A screw spindle pushes a hollow rod out of an actuator by a bronze nut. If the controller fails, the nut must not run off the spindle's end. This part sits on the spindle's tip and stops it.

- Spindle: Tr10 × 2, with an M4 thread, 11 mm deep, in its tip.
- Nut: its leading nose has a 10.1 mm bore and is 12.9 mm across.
- Rod: 13 mm bore. It moves along over the part, which turns inside it and must not touch it.
- Force at the stop: up to 1,250 N, along the axis and away from the spindle.
- Rare use; no maintenance once the rod is bonded on.
- Six are needed each year.

The stop has to be wider than the nut's 10.1 mm bore and narrower than the rod's 13 mm. A 12 mm disc leaves 0.5 mm all round inside the rod and still covers a ring of π/4 × (12² − 10.1²) = 33 mm² on the nut. At 1,250 N that is 38 MPa, which bronze takes. I leave the edges square, as a chamfer would use up this narrow ring.

The disc is 3 mm thick. The nut pushes it away from the spindle, so the screw's 7 mm head holds it. Round that head it could shear over π × 7 × 3 = 66 mm², so it sees 19 MPa.

A plain 4.5 mm hole takes one M4 screw into the spindle's tip. Turned from stainless 303 bar and parted off, the disc needs no coating in a place that nobody can reach later.

The part in CadQuery (millimetres):

```python
"""Spindle stop."""

import cadquery as cq

CLEAR = {2.5: 2.9, 3: 3.4, 4: 4.5, 5: 5.5, 6: 6.6, 8: 9}
SPINDLE_STOP, SPINDLE_TAP = (12, 3), (4, 11)  # a disc, screwed to the spindle's tip inside the rod, meets the nut's nose and ends the stroke


def make_ring(bore, outside, length):
    return cq.Workplane("XY").circle(outside / 2).circle(bore / 2).extrude(length)


result = make_ring(CLEAR[SPINDLE_TAP[0]], *SPINDLE_STOP)
```
